This cross-piece passes the push of a track's tension screw to two side arms that hold an idler's axle. Heights count from the axle. The arms are 4 mm thick, 62 mm over their outer faces, and reach from 20 mm below the axle to 31.7 mm above; they meet the cross-piece 80 mm behind the axle. They slide inside a channel beam whose 3 mm top plate lies from 32 to 35 mm, with a 48 mm wide opening along the middle. The M10 screw lies above that plate, at 48 mm, and its blunt end pushes with up to 2.1 kN. When the screw is backed off, the assembly must not swing down about the axle. Mud gets everywhere; the need is 2,000 a year.

The screw is above the beam's plate and the arms are below it, so the part has to pass through the opening. A neck 34 mm wide does this, with 7 mm free on each side.

The push acts 20.5 mm above the neck's lower end. In 8 mm S235 the neck bends with 2,100 × 20.5 / 363 mm³ = 119 MPa, about half the yield.

Above the plate the shape widens again to 62 mm. These two tabs overlap the opening's edges by 7 mm each, 0.5 mm above the plate, and catch the yoke when the screw is slack. The notches between tabs and lower body are 8 mm high, which leaves 0.5 mm over the 3 mm plate and 4.5 mm under it. The top reaches 11 mm above the screw's axis. One laser cut makes all of it; the arms are then welded on.

The part in build123d (millimetres):

```python
"""Yoke back. Joins the arms; the tension bolt pushes its horn, and its two tabs ride on the beam's web, so that it cannot swing down."""

import math
from build123d import *

BAR = 8
BELT_T = 14
TREAD_H = 14
RUN_Z = BELT_T + TREAD_H  # the wheels run at this height
IDLER_R = 78
AXLE_Z = RUN_Z + IDLER_R
BEAM_TOP = 141
TENSION_Z = 154
YOKE_W, YOKE_BACK = 62, 88


def run(corners):
    """Lines and arcs through corners (u, v) or (u, v, radius); the first and last stay sharp."""
    points = [Vector(*c[:2]) for c in corners]
    edges, at = [], points[0]
    for before, point, after, corner in zip(points, points[1:], points[2:], corners[1:]):
        r = corner[2] if len(corner) > 2 else 0
        a, b = (before - point).normalized(), (after - point).normalized()
        half = math.acos(a.dot(b)) / 2
        start, end = point + a * (r / math.tan(half)), point + b * (r / math.tan(half))
        if (start - at).length > 1e-6:
            edges.append(Edge.make_line(at, start))
        if r:
            edges.append(Edge.make_three_point_arc(start, point + (a + b).normalized() * (r / math.sin(half) - r), end))
        at = end
    return edges + ([Edge.make_line(at, points[-1])] if (points[-1] - at).length > 1e-6 else [])


def upright(face):
    return face if face.normal_at().Z > 0 else -face


def outline(*corners):
    """A closed outline through corners (u, v) or (u, v, radius)."""
    middle = tuple((a + b) / 2 for a, b in zip(corners[0][:2], corners[-1][:2]))
    edges = run([middle, *corners, middle])
    return upright(Face(Wire([Edge.make_line(edges[-1] @ 0, edges[0] @ 1), *edges[1:-1]])))


def across(y):
    """A plane at y with x and z as its axes; it extrudes toward -y."""
    return Plane.XZ.offset(-y)


YOKE_LOW = 20

half, neck, horn = YOKE_W / 2, 17, TENSION_Z - AXLE_Z + 11
tab = BEAM_TOP - AXLE_Z + 0.5
side = [(half, -YOKE_LOW), (half, tab - BAR), (neck, tab - BAR, 2), (neck, tab, 2), (half, tab), (half, tab + BAR, 3), (neck, horn, 8)]
with BuildPart() as back:
    with BuildSketch(across(BAR - YOKE_BACK)):
        add(outline(*side, *[(-u, *rest) for u, *rest in side[::-1]]))
    extrude(amount=BAR)

result = back.part
```
